A derailleur clamp closes round a 34.9 mm seat tube with this front half, which must swing aside to let the tube in. Taking the tube's axis at mid-height as datum, it turns on an upright 3.48 mm pin 21.8 mm outboard and 2 mm forward, inside an 8 mm fork, and an M5 bolt 21.5 mm inboard draws it with 5 kN toward the rear half, whose end face lies 2 mm behind the axis; the two ends must never touch. For thinner tubes a liner clips over both rims at the front, with lips 3.6 mm wide whose inner faces are 5.45 mm above and below mid-height, each with a catch 0.45 mm high that starts 18.7 mm in front of the axis, and the yearly need is 100,000, for use in rain and road salt.

The ring carries the bolt's full 5 kN in tension. I give it a 3.2 mm wall, 11 mm high, which leaves about 30 mm² where the liner's notches are cut: 5000 / 30 = 167 MPa. Forged 6061-T6 yields near 275 MPa; an ordinary die casting would be at its limit.

It is forged flat, with the parting at mid-height, then broached, milled and painted. The height grows toward the hinge, where a tongue is milled to 7.8 mm, 0.1 mm clear of the fork on each side, with a 3.6 mm hole that turns freely on the pin. The free end stops 1.5 mm in front of the axis, so 3.5 mm stays open. A 10 mm spot face gives the bolt's washer a flat seat over a 5.5 mm hole. Lands on both rims lie 5.3 mm from mid-height to let the lips pass, with a shallow notch beyond each for a catch.

The model, in CadQuery:

```python
"""Band."""

import math
import cadquery as cq


def sin(angle):
    return math.sin(math.radians(angle))


def cos(angle):
    return math.cos(math.radians(angle))


TUBE_D = 34.9  # standard oversize seat tube
RING_WALL, BAND_H = 3.2, 11  # for 5 kN in the bolt, at 4 to 5 Nm
BORE_R, RING_R = TUBE_D / 2, TUBE_D / 2 + RING_WALL
HINGE = cq.Vector(-21.8, -2, 0)
TONGUE_HOLE_D = 3.6
TONGUE_W = 7.8
SHOULDER_AT = HINGE + cq.Vector(0, 0.8, 0)
SHOULDER_D = 11.2
BOLT = cq.Vector(21.5, 0, 0)
BOLT_HOLE_D = 5.5
BOLT_SEAT_D = 10
BAND_END_Y = -1.5
BOLT_SEAT_Y = -10.5
LUG_END_X = 26.2
STOCK = 1
BORE_STOCK = 1.4
FORGED_R = BORE_R - BORE_STOCK
BAND_EDGE_R = 0.7
LIP_Z = 5.45
BARB_H = 0.45
BARB_Y = 18.7
LAND_W, LAND_Y, LAND_Z = 5, 16, LIP_Z - 0.15  # milled on both rims, for the liner's lips
NOTCH_W, NOTCH_R = 3, 1  # beyond each land, for the lip's catch
RIM_CUTS = [(LAND_W, LAND_Y, LAND_Z), (NOTCH_W, BARB_Y, LAND_Z - BARB_H)]


def directions(points, i):
    """The unit directions into and out of a corner."""
    p = points[i]
    return (p - points[i - 1]).normalized(), (points[(i + 1) % len(points)] - p).normalized()


def outline(corners, sketch):
    """A closed wire with rounded corners."""
    points = [cq.Vector(x, y, 0) for x, y, _ in corners]
    for i, p in enumerate(points):
        r = corners[i][2]
        a, b = directions(points, i)
        run = r * abs(a.cross(b).z) / (1 + a.dot(b))
        start, end = p - a * run, p + b * run
        sketch = sketch.lineTo(start.x, start.y) if i else sketch.moveTo(start.x, start.y)
        if r > 0:
            middle = p + (b - a).normalized() * (r / math.sqrt((1 + a.dot(b)) / 2) - r)
            sketch = sketch.threePointArc((middle.x, middle.y), (end.x, end.y))
    return sketch.close()


def inset(corners, by):
    """A counter-clockwise outline, drawn in all round."""
    points, moved = [cq.Vector(x, y, 0) for x, y, _ in corners], []
    for i, p in enumerate(points):
        a, b = directions(points, i)
        q = p + cq.Vector(-a.y - b.y, a.x + b.x, 0) * (by / (1 + a.dot(b)))
        moved.append((q.x, q.y, corners[i][2] - math.copysign(1, a.cross(b).z) * by))
    return moved


def crowned(corners, reach, fall):
    """An outline that is largest at the parting and falls away into both dies."""
    sections = [outline(inset(corners, fall * abs(share) ** 1.4), cq.Workplane("XY", origin=(0, 0, reach * share)))
                for share in (-1, -0.3, 0, 0.3, 1)]
    return cq.Workplane(obj=cq.Solid.makeLoft([section.val() for section in sections]))


def arc_corner(r, first, last):
    """The corner whose rounding is the arc of radius r about the origin between two angles."""
    middle, reach = (first + last) / 2, r / cos((last - first) / 2)
    return reach * cos(middle), reach * sin(middle), r


def on_tangent(r, angle, run):
    """A point on the counter-clockwise tangent to that arc."""
    return r * cos(angle) - run * sin(angle), r * sin(angle) + run * cos(angle)


BAND_PLAN = [(-26.1, 2.7, 4), (*on_tangent(RING_R, 227, -16.4), 4.3), arc_corner(RING_R, 227, 312), (*on_tangent(RING_R, 312, 5.3), 3),
             (35, BOLT_SEAT_Y - STOCK - 0.3, 2), (35, BAND_END_Y, 2), (*on_tangent(FORGED_R, 345, 2.75), 1.6), arc_corner(FORGED_R, 198, 345),
             (*on_tangent(FORGED_R, 198, -8), 4)]
BAND_FRONT = [(LUG_END_X, -BAND_H / 2, 5), (LUG_END_X, BAND_H / 2, 5), (-10, BAND_H / 2, 40), (-28, 7.6, 0), (-28, -7.6, 0), (-10, -BAND_H / 2, 40)]

# forging, rounded along both rims and around the flat end of the lug
band = (
    crowned(BAND_PLAN, 8, 0.7)
    .intersect(outline(BAND_FRONT, cq.Workplane("XZ")).extrude(30, both=True))
    .edges("not |Y")
    .filter(lambda e: abs(e.Center().z) > 1 or e.Center().x > LUG_END_X - 0.1)
    .fillet(BAND_EDGE_R)
)

band = band.cut(cq.Workplane("XY").circle(TUBE_D / 2).extrude(20, both=True))  # seat tube

# tongue
for way in (1, -1):
    band = band.cut(
        cq.Workplane("XY", origin=(SHOULDER_AT.x, SHOULDER_AT.y, way * TONGUE_W / 2))
        .circle(SHOULDER_D / 2)
        .extrude(way * (20 - TONGUE_W / 2))
    )
band = band.cut(cq.Workplane("XY", origin=HINGE.toTuple()).circle(TONGUE_HOLE_D / 2).extrude(20, both=True))

# clamp bolt
band = band.cut(cq.Workplane("XZ", origin=BOLT.toTuple()).circle(BOLT_HOLE_D / 2).extrude(20))
band = band.cut(
    cq.Workplane("XZ", origin=(BOLT.x, BOLT_SEAT_Y, BOLT.z)).circle(BOLT_SEAT_D / 2).extrude(20 + BOLT_SEAT_Y)
)

# what is milled from both rims for the lips and catches of the liner
for width, y, z in RIM_CUTS:
    for way in (1, -1):
        seat = cq.Workplane("XY").box(width, 6, 4).edges("|Y").fillet(NOTCH_R)
        band = band.cut(seat.translate((0, -y - 3, way * (z + 2))))

result = band
```
